Closing the free end of a 230 V blower motor, this cover keeps a 12 mm test finger off the fan and leads room air over the brushes and two field coils; the owner takes it off to change brushes. Measured from the stator core's end face, the coils reach 15 mm at up to 36 mm radius and 28 mm either side of their centre plane, a 58 mm fan turns from 47 to 56 mm, the shaft ends at 59.5 mm, and the housing leaves 85 mm. Two brush holders, opposite each other and at right angles to the coils, carry it: each has its top at 30.7 mm and, on both sides, a ledge facing the core at 21 mm, between 5.9 and 6.7 mm from its centre line, out to 57 mm from the axis. From 39.5 mm outwards, top and ledge slope towards each other by 0.55 degrees each. A strap 15.3 mm wide lies over each holder from 33 to 43 mm from the axis and reaches 31.5 mm, with screw heads beside it up to 24 mm. Under the fan stands the bearing's bracket, its arms out to 34 mm from the axis; two posts on it, 44 mm high, begin at 37 mm. We need 200,000 a year.

The cap snaps on, so it needs a tough plastic, and it covers live parts, so the grade is flame-retardant: injection-moulded polycarbonate with walls of about 1.8 mm.

Air enters through 17 slanted slots, about 1,200 mm² in all. They widen outwards with the space between them but stop at 5.2 mm, too narrow for the finger. The centre hole is 7.5 mm, and the shaft turns 2.5 mm behind the outer face, so that spot is to be tested.

Round the fan's intake side the wall steps in to leave a 2.2 mm gap. A solid step would be nearly 6 mm thick and would sink, so a groove 8 mm deep splits it into two thin walls. Two skirts reach down over the coils to 1.5 mm from the core. Without them the air would escape sideways before it cooled the copper.

Two hooks catch each brush holder's ledges, and a stop presses on its top by 0.09 mm against rattling. Where the cap grips, the holder's taper takes 0.05 mm off its top and 0.06 mm off its ledges. A stop 8.9 mm long, 0.1 mm too long for a holder without taper, would therefore have 0.01 mm of play, so it is 9 mm long. The roof ends short of the hooks, so the mould forms them without slides.

CAD program (CadQuery, mm):

```python
"""Cooling cap.

Z = 0 is the stator core's end face and Z runs into the core, so the cap lies at negative Z.
The brush holders lie on X and the coils on Y.
"""

import math
import cadquery as cq

DRAFT = 1
BRUSH_Z = -23
CASE_HIGH = 15.4
LEDGE = 2
CASE_TOP = BRUSH_Z - CASE_HIGH / 2
CAP_TOP, CAP_RIM, CAP_R, CAP_WALL, GRILLE_R = -62, -32.5, 36.5, 1.8, 32.5
SHROUD_DEEP = 8
SKIRT_R, SKIRT_FROM, SKIRT_SHOULDER, SKIRT_END, SKIRT_HALF = 40, -46, -40.5, -1.5, 27.5
VENTS, VENT_AT, VENT_SLANT, VENT_IN, VENT_OUT, CAP_HOLE = 17, 90, 29, (15.6, 0.9), (28.6, 2.6), 7.5
EAR_Y, EAR_THICK, EAR_OUT, EAR_TOP, EAR_FOOT, FINGER = 7.7, 2.3, 49, -41, -27, 3
HOOK_Z, HOOK_Y, HOOK_LONG = BRUSH_Z + LEDGE, 6, 3


def polar(radius, angle):
    return radius * math.cos(math.radians(angle)), radius * math.sin(math.radians(angle))


def outline(corners):
    """A face through corners (x, y) or (x, y, radius)."""
    points = [c[:2] for c in corners]
    sketch = cq.Sketch().polygon(points + points[:1])
    for x, y, radius in (c for c in corners if len(c) == 3):
        sketch = sketch.reset().vertices(cq.selectors.NearestToPointSelector((x, y, 0))).fillet(radius)
    return sketch.reset()


def turned(corners):
    """An outline (r, z) revolved about Z."""
    return cq.Workplane("XZ").placeSketch(outline(corners)).revolve(360, (0, 0, 0), (0, 1, 0))


def skirt_form(inset):
    """The cap's wall where it swells over the field coils: its outside (inset 0) or inside."""
    r, lift = SKIRT_R - inset, inset / 3
    return turned([(0, SKIRT_FROM - 3), (CAP_R - 2 - inset, SKIRT_FROM - 3 + lift), (r - 0.5, SKIRT_SHOULDER + lift, 6 - inset), (r + 0.2, SKIRT_END), (0, SKIRT_END)])


def skirt_span():
    """The slice of the cap that the two skirts take up."""
    return (
        cq.Workplane("XY", origin=(0, 0, CAP_RIM))
        .rect(2 * SKIRT_HALF, 3 * SKIRT_R)
        .extrude(SKIRT_END - CAP_RIM, both=True, taper=DRAFT)
    )


def cap_room():
    """The inside of the cap: the fan's shroud, the barrel, and the hollows of both skirts."""
    inner, shroud = CAP_R - CAP_WALL, CAP_TOP + SHROUD_DEEP + CAP_WALL
    edge = [(SKIRT_HALF - CAP_WALL - 0.3, SKIRT_FROM - 3), (SKIRT_HALF - CAP_WALL, CAP_RIM), (SKIRT_R, CAP_RIM), (SKIRT_R, 0)]
    between = (
        cq.Workplane("XZ")
        .polyline(edge + [(-x, z) for x, z in reversed(edge)])
        .close()
        .extrude(SKIRT_R, both=True)
    )
    barrel = turned([(0, CAP_TOP + CAP_WALL), (GRILLE_R - CAP_WALL, CAP_TOP + CAP_WALL), (GRILLE_R - CAP_WALL + 0.2, shroud, 1),
                     (inner + 0.1, shroud, 0.8), (inner + 0.4, CAP_RIM), (0, CAP_RIM)])
    return skirt_form(CAP_WALL).intersect(between).union(barrel)


inner, groove = CAP_R - CAP_WALL, CAP_TOP + SHROUD_DEEP

# two ears with hooked fingers, and a stop that rests on the brush case
tip = HOOK_Z + HOOK_LONG
latch = (
    cq.Workplane("XY", origin=(0, 0, CAP_RIM))
    .moveTo(EAR_OUT - FINGER / 2, EAR_Y)
    .rect(FINGER, 2 * EAR_THICK)
    .extrude(tip - CAP_RIM, taper=DRAFT * 0.6)
)
hook = (
    cq.Workplane("YZ")
    .polyline([(0, CAP_RIM), (EAR_Y, CAP_RIM), (EAR_Y - 0.2, HOOK_Z), (HOOK_Y, HOOK_Z), (HOOK_Y, HOOK_Z + 0.5), (EAR_Y - 0.3, tip), (0, tip)])
    .close()
    .extrude(EAR_OUT)
)
latch = latch.cut(hook)
for start, end in ((inner - 1, EAR_TOP), (CAP_R - 0.5, EAR_FOOT)):
    ear = (
        cq.Workplane("XY", origin=(0, 0, CAP_RIM))
        .moveTo((start + EAR_OUT) / 2, EAR_Y + EAR_THICK / 2)
        .rect(EAR_OUT - start, EAR_THICK)
        .extrude(end - CAP_RIM, taper=DRAFT * 0.6)
    )
    latch = latch.union(ear)
latch = latch.edges("|Y").edges("<Z").edges(">X").fillet(4)
latch = latch.mirror("XZ", union=True)
bridge = cq.Workplane("XY", origin=(inner + 4.5, 0, EAR_TOP + 1.5)).box(
    11, 2 * EAR_Y + 1, CAP_WALL, centered=(True, True, False)
)
stop = (
    cq.Workplane("XY", origin=(EAR_OUT - FINGER - 0.5, 0, EAR_TOP + 1.5))
    .rect(2.2, 2 * HOOK_Y - 0.6)
    .extrude(CASE_TOP - EAR_TOP - 1.3, taper=DRAFT)  # 0.2 too long, of which the holder's taper takes 0.11
)
latch = latch.union(bridge).union(stop)

ends = [cq.Vector(*polar(VENT_IN[0], VENT_SLANT)), cq.Vector(VENT_OUT[0], 0)]
along = (ends[1] - ends[0]).normalized()
across = cq.Vector(-along.y, along.x)
sides = [ends[0] - across * VENT_IN[1], ends[1] - across * VENT_OUT[1], ends[1] + across * VENT_OUT[1], ends[0] + across * VENT_IN[1]]
vent = (
    cq.Workplane("XY", origin=(0, 0, CAP_TOP))
    .polyline([(p.x, p.y) for p in sides])
    .close()
    .extrude(CAP_WALL)
)
for end, (_, radius) in zip(ends, (VENT_IN, VENT_OUT)):
    vent = vent.union(cq.Workplane("XY", origin=(end.x, end.y, CAP_TOP)).circle(radius).extrude(CAP_WALL))

cap = (
    turned([(0, CAP_TOP), (GRILLE_R, CAP_TOP, 0.5), (GRILLE_R + 0.2, groove), (inner - 0.1, groove), (inner + 0.1, CAP_TOP, 0.5),
            (CAP_R, CAP_TOP, 1), (CAP_R + 0.4, CAP_RIM), (0, CAP_RIM)])
    .union(skirt_form(0).intersect(skirt_span()))
    .union(latch)
    .union(latch.rotate((0, 0, 0), (0, 0, 1), 180))
    .cut(cap_room())
    .cut(cq.Workplane("XY", origin=(0, 0, CAP_TOP)).circle(CAP_HOLE / 2).extrude(CAP_WALL))
)
for i in range(VENTS):
    cap = cap.cut(vent.rotate((0, 0, 0), (0, 0, 1), VENT_AT + i * 360 / VENTS))

result = cap
```
